- Soft lining for the finger ring of hair scissors. It makes the ring snug for a 15 mm finger, and the user can take it out by hand for a thicker one.
- Datum: ring centre, mid-thickness.
- Ring opening: oval, 20.7 x 19.3 mm at mid-thickness. It widens by 0.34 mm a side toward both faces, which are 2.3 mm from the middle.
- The finger pushes with up to 18 N while cutting; the lining must not creep out.
- Skin, hair oil, machine oil and wiped disinfectant.
- 5,000 a year.

The ring's opening bulges inward at mid-thickness, and the lining uses that to hold itself without glue. Its outside is a shallow groove that follows the bulge, made 0.1 mm larger than the opening all round, so it sits under a light squeeze. A round lip on each side laps 0.4 mm over the ring's face and resists creeping out. Only the lip that goes through the ring has to bend when it is pushed in or pulled out.

The wall is an even 0.95 mm, squeezed into 0.85 mm of room. That leaves a 19 x 17.6 mm opening before fitting, at most 0.2 mm less after, which clears a 15 mm finger. The inside is rounded too, so no edge presses on the skin.

Thermoplastic elastomer is soft enough to snap in and is injection moulded without a curing step. It must be an oil-resistant grade, such as a soft polyurethane (TPU): the common styrenic grades swell in machine oil, and a swollen lining can work loose. The groove needs side splits in the mould. The inner crown is only 0.34 mm, low enough to strip off the core.

The model, in FreeCAD:

```python
"""Finger insert."""

import math
import FreeCAD as App
import Part
from FreeCAD import Vector

HANDLE_T = 4.6  # shanks and rings, centred on the shear plane
FINGER_RING = ((62, 9.5), 12.5, (9.5, 8.8))
INSERT_WALL, CROWN_R = 0.85, 8  # the bore is crowned, and holds the insert
INSERT_GRIP = 0.1  # the insert's groove is this much larger than the bore, all round
LIP_LAP, LIP_H = 0.4, 0.6  # the insert's lips lap over the ring
RING_CROWN = CROWN_R - math.sqrt(CROWN_R**2 - (HANDLE_T / 2) ** 2)
ring = FINGER_RING

a, b = ring[2]
rim, lip = HANDLE_T / 2, INSERT_WALL + INSERT_GRIP + RING_CROWN
outside = INSERT_WALL + RING_CROWN + LIP_LAP
path = Part.Wire([Part.Ellipse(Vector(0, 0, 0), a, b).toShape()])

bore_bottom = Vector(a + RING_CROWN, 0, -rim)
bore_top = Vector(a + RING_CROWN, 0, rim)
outside_top = Vector(a + outside, 0, rim)
lip_top = Vector(a + lip, 0, rim)
lip_bottom = Vector(a + lip, 0, -rim)
outside_bottom = Vector(a + outside, 0, -rim)
lip_middle = a + (RING_CROWN + outside) / 2

profile = Part.Wire([
    Part.Arc(bore_bottom, Vector(a, 0, 0), bore_top).toShape(),
    Part.Arc(bore_top, Vector(lip_middle, 0, rim + LIP_H), outside_top).toShape(),
    Part.LineSegment(outside_top, lip_top).toShape(),
    Part.Arc(lip_top, Vector(a + INSERT_WALL + INSERT_GRIP, 0, 0), lip_bottom).toShape(),
    Part.LineSegment(lip_bottom, outside_bottom).toShape(),
    Part.Arc(outside_bottom, Vector(lip_middle, 0, -rim - LIP_H), bore_bottom).toShape(),
])
liner = path.makePipeShell([profile], True, True)

result = liner
Part.show(result)
```
